At the end of each arm of a spraying drone, a housing joins motor, arm and electronics. Datum: the arm's axis (x outward) crossing the rotor's axis (z up); mm.

- Arm tube: carbon, 30 outside, ends at x −65; a 4.1 hole underneath at x −77 sets the rotor upright.
- Stator carrier, from above: spigot 26 × 3, flange on z 10, four M3 threads on a 33 circle at 45°.
- The rotor's bell, 74 round up to z 38 and 76 from there, turns above z 11.
- Lid, from below, at z −6: 74 round, with a snout 36 wide to x 50; four M3 on a 65 circle at 45°.
- Cable grommet 20 × 10.4, at x −41.5, z 1.5; a 6 mm hose enters the arm from below near x −54.
- Cooling air rises through it to the stator.
- Rotor load: 205 N up, 2.7 N m.
- The arm must come off for repair.
- Rain, chemicals; 8,000 yearly.

Thin walls, a hollow neck and 8,000 a year point to die casting in A380, with the seats machined afterwards and powder coating against the wet. The seats themselves stay bare, as a coat of 0.06 mm would already close the spigot's bore. Bare aluminium corrodes against carbon in the wet and could seize on the tube, so the tube's end, with its cut face and its hole, is smeared with a non-setting jointing compound before it is clamped. The bore's 0.15 mm of play leaves room for the film, and what squeezes out stays as a bead along the mouth and the slit, to keep the wet out. Each repair that parts the joint wipes it clean and renews the compound.

The neck grips the last 35 mm of the tube. A 1.5 mm slit and two M4 screws at x −92 close it, so the carbon is clamped all round and can be released. An M4 key screw from below enters the tube's hole and stops the pod turning. Beyond the tube's end, where the hose slot weakens the neck, bending is only 205 × 63 / 1,900 = 7 MPa.

The deck, 3 mm thick, carries the motor. Its middle is bored to 26.05 for the spigot, and four curved windows, 9 mm wide, pass air to the stator. Its top at z 10 stays 1 mm below the rotor.

Side walls are 2.3 mm at the lid and, with the draft, 3 mm under the deck, with bosses inside for the lid's screws. A slide forms the tube's seat and the cable way in one pull.

The model, in CadQuery:

```python
"""Pod housing."""

import math
import cadquery as cq

ARM_D = 30
DIE_DRAFT = 1.5
CORE_DRAFT = 2
POD_R, POD_WALL, POD_SPLIT, POD_DECK, POD_TOP = 37, 2.5, -6, 7, 10
SNOUT_X = 50
SNOUT_HALF = 18
CLAMP_D, CLAMP_END, TUBE_END, CLAMP_SLIT, CLAMP_SLIT_END = 35, -100, -65, 1.5, -67
CLAMP_SCREW, CLAMP_EAR = (-92, 21), 7
NECK_RIDGE = (-84, -39, 6, 1.2)  # the ridges along the neck: from, to, width and height
KEY_SCREW = (-77, -19.5)  # x and z of the screw whose tip enters the tube and sets the rotor upright
LID_SCREW_R = 32.5
CARRIER_SCREW_R = 16.5
PILOT_D = 26
CABLE_WAY = ((0, 1.5), 20, 10.4, -41.5)  # into the pod: middle, width, height, mouth
PITCH = {3: 0.5, 4: 0.7}
CLEAR = {3: 3.4, 4: 4.5}
UP, DOWN = 1, -1
ALONG_X = "YX"  # the plane whose y axis runs along the arm


def sin(degrees):
    return math.sin(math.radians(degrees))


def cos(degrees):
    return math.cos(math.radians(degrees))


def tan(degrees):
    return math.tan(math.radians(degrees))


def ring_of(radius, count=4, start=45):
    return [(radius * cos(start + 360 * k / count), radius * sin(start + 360 * k / count)) for k in range(count)]


def spun(profile, on="XZ", at=(0, 0, 0)):
    """Revolves corners (radius, height) about the y axis of a plane."""
    return cq.Workplane(on, origin=at).polyline(profile).close().revolve(360, (0, 0, 0), (0, 1, 0))


def peg(at, d, z0, z1, draft=0):
    """A round boss or hole of diameter d at z0, which narrows toward z1 by its draft."""
    end = d / 2 - abs(z1 - z0) * tan(draft)
    return spun([(0, z0), (d / 2, z0), (end, z1), (0, z1)], at=(*at, 0))


def block(at, length, width, z0, z1, radius=0, draft=0, on="XY"):
    """A pad or pocket of that size at z0, which narrows toward z1 by its draft."""
    less = abs(z1 - z0) * tan(draft)
    foot = cq.Sketch().rect(length, width)
    end = cq.Sketch().rect(length - 2 * less, width - 2 * less)
    if radius:
        foot = foot.vertices().fillet(radius)
        end = end.vertices().fillet(radius - less)
    return (
        cq.Workplane(on)
        .workplane(offset=z0)
        .center(*at)
        .placeSketch(foot, end.moved(cq.Location((0, 0, z1 - z0))))
        .loft(ruled=True)
    )


def plain(at, along, d, depth):
    r = d / 2
    profile = [(0, -0.5), (r, -0.5), (r, depth), (0, depth + r / tan(59))]
    return spun([(x, along * z) for x, z in profile], at=at)


def tapped(at, along, size, depth, through=False):
    """A metric thread of that depth; a blind one is drilled 3 pitches deeper."""
    r = (size - PITCH[size]) / 2
    drilled = depth + 2.5 * PITCH[size] * (1 if through else 1.2)
    tap_depth = depth + 2 * PITCH[size] * through
    profile = [(0, -0.5), (size / 2, -0.5), (size / 2, tap_depth), (r, tap_depth), (r, drilled), (0, drilled + r / tan(59))]
    return spun([(x, along * z) for x, z in profile], at=at)


HOSE_SLOT = (-53.5, 19, 9)


def snout(z0, z1, inset=0, draft=DIE_DRAFT):
    return block((SNOUT_X - 16, 0), 32 - 2 * inset, 2 * (SNOUT_HALF - inset), z0, z1, 4.5 - inset, draft)


def cooling_window(radius=26, half_angle=22, width=9):
    """A slot along an arc, through the deck."""
    c, s = cos(half_angle), sin(half_angle)
    inner, outer = radius - width / 2, radius + width / 2
    tip_x, tip_y = radius * c - width / 2 * s, radius * s + width / 2 * c
    return (
        cq.Workplane("XY", origin=(0, 0, POD_DECK))
        .moveTo(inner * c, -inner * s)
        .threePointArc((inner, 0), (inner * c, inner * s))
        .threePointArc((tip_x, tip_y), (outer * c, outer * s))
        .threePointArc((outer, 0), (outer * c, -outer * s))
        .threePointArc((tip_x, -tip_y), (inner * c, -inner * s))
        .close()
        .extrude(POD_TOP - POD_DECK)
    )


def housing_room():
    """The room under the deck, and the windows that cool the stator."""
    room = peg((0, 0), 2 * (POD_R - POD_WALL), POD_SPLIT, POD_DECK, 3)
    room = room.union(snout(POD_SPLIT, 0, POD_WALL, 3))
    for at in ring_of(LID_SCREW_R):
        room = room.cut(peg(at, 8.4, POD_DECK, POD_SPLIT, 3))
    window = cooling_window()
    for angle in range(0, 360, 90):
        room = room.union(window.rotate((0, 0, 0), (0, 0, 1), angle))
    return room


def housing_bore():
    """What the slide forms: the tube's seat and the cable way."""
    mouth = CABLE_WAY[3]
    bore = spun([(0, CLAMP_END), (ARM_D / 2 - 0.2, CLAMP_END), (ARM_D / 2 - 0.9, TUBE_END - 0.4), (13.6, mouth), (0, mouth)], ALONG_X)
    return bore.union(block(*CABLE_WAY, -31, 3, CORE_DRAFT, on="YZ"))


def hose_slot():
    return block((HOSE_SLOT[0], 0), *HOSE_SLOT[1:], -CLAMP_D / 2 - 1, -8, 4, 3)


def pod_housing_neck():
    x, y = CLAMP_SCREW
    neck = spun([(0, CLAMP_END), (CLAMP_D / 2, CLAMP_END), (CLAMP_D / 2 + 0.8, CLAMP_END + 1), (CLAMP_D / 2 + 0.8, -85), (CLAMP_D / 2, -83), (CLAMP_D / 2, -25), (0, -25)], ALONG_X)
    start, end, wide, high = NECK_RIDGE
    for turn in (0, 90, 180):
        foot = cq.Plane(((start + end) / 2, 0, 0), (1, 0, 0), (0, cos(turn), sin(turn)))
        neck = neck.union(block((0, 0), end - start, wide, CLAMP_D / 2 - 0.5, CLAMP_D / 2 + high, draft=30, on=foot))
    for way, z in ((1, POD_TOP), (-1, POD_SPLIT)):  # clear of the bell and of the lid
        neck = neck.cut(peg((0, 0), 2 * POD_R + 2, z, way * 20, -3))
    for way in (1, -1):
        neck = neck.union(block((x, 0), 11, 2 * y + 11, 0, way * CLAMP_EAR, 5, CORE_DRAFT))
        for sy in (-1, 1):
            neck = neck.cut(peg((x, sy * y), 3, way * CLAMP_EAR, 0, CORE_DRAFT))
    return neck.union(peg((KEY_SCREW[0], 0), 9, -ARM_D / 2, KEY_SCREW[1], 5))


def pod_housing_casting():
    housing = spun([(0, POD_SPLIT), (POD_R - 0.2, POD_SPLIT), (POD_R, 0), (POD_R - 0.3, POD_TOP), (0, POD_TOP)])
    housing = housing.union(snout(0, POD_SPLIT))
    slope = (
        cq.Workplane("XZ")
        .polyline([(SNOUT_X, 2), (POD_R - 2, POD_TOP + 0.5), (SNOUT_X, POD_TOP + 0.5)])
        .close()
        .extrude(30, both=True)
    )
    hood = snout(0, POD_TOP, draft=8).cut(slope)
    housing = housing.union(hood).union(pod_housing_neck())
    for cut in (housing_room(), housing_bore(), hose_slot()):
        housing = housing.cut(cut)
    return housing.cut(peg((0, 0), PILOT_D - 1, POD_DECK, POD_TOP))


# Both seats stay bare; the carbon tube goes into its own with jointing compound, against corrosion
CLAMP_BORE, CLAMP_LEAD_IN, PILOT_BORE = ARM_D + 0.15, 0.8, PILOT_D + 0.05


def pod_housing_holes():
    x, y = CLAMP_SCREW
    return {"lid": [tapped((*at, POD_SPLIT), UP, 3, 7) for at in ring_of(LID_SCREW_R)],
            "carrier": [plain((*at, POD_DECK), UP, CLEAR[3], POD_TOP - POD_DECK + 1) for at in ring_of(CARRIER_SCREW_R)],
            "key": [tapped((KEY_SCREW[0], 0, KEY_SCREW[1]), UP, 4, -KEY_SCREW[1] - ARM_D / 2, True)],
            "lower ears": [tapped((x, sy * y, -CLAMP_EAR), UP, 4, CLAMP_EAR - CLAMP_SLIT / 2, True) for sy in (-1, 1)],
            "upper ears": [plain((x, sy * y, CLAMP_EAR), DOWN, CLEAR[4], CLAMP_EAR - CLAMP_SLIT / 2) for sy in (-1, 1)]}


housing = pod_housing_casting()
housing = housing.cut(spun([(0, CLAMP_END), (CLAMP_BORE / 2 + CLAMP_LEAD_IN, CLAMP_END), (CLAMP_BORE / 2, CLAMP_END + CLAMP_LEAD_IN), (CLAMP_BORE / 2, TUBE_END), (0, TUBE_END)], ALONG_X))
housing = housing.cut(peg((0, 0), PILOT_BORE, POD_DECK, POD_TOP))
housing = housing.cut(cq.Workplane("XY", origin=(CLAMP_END, 0, 0)).box(2 * (CLAMP_SLIT_END - CLAMP_END), 60, CLAMP_SLIT))
for holes in pod_housing_holes().values():
    for hole in holes:
        housing = housing.cut(hole)

result = housing
```
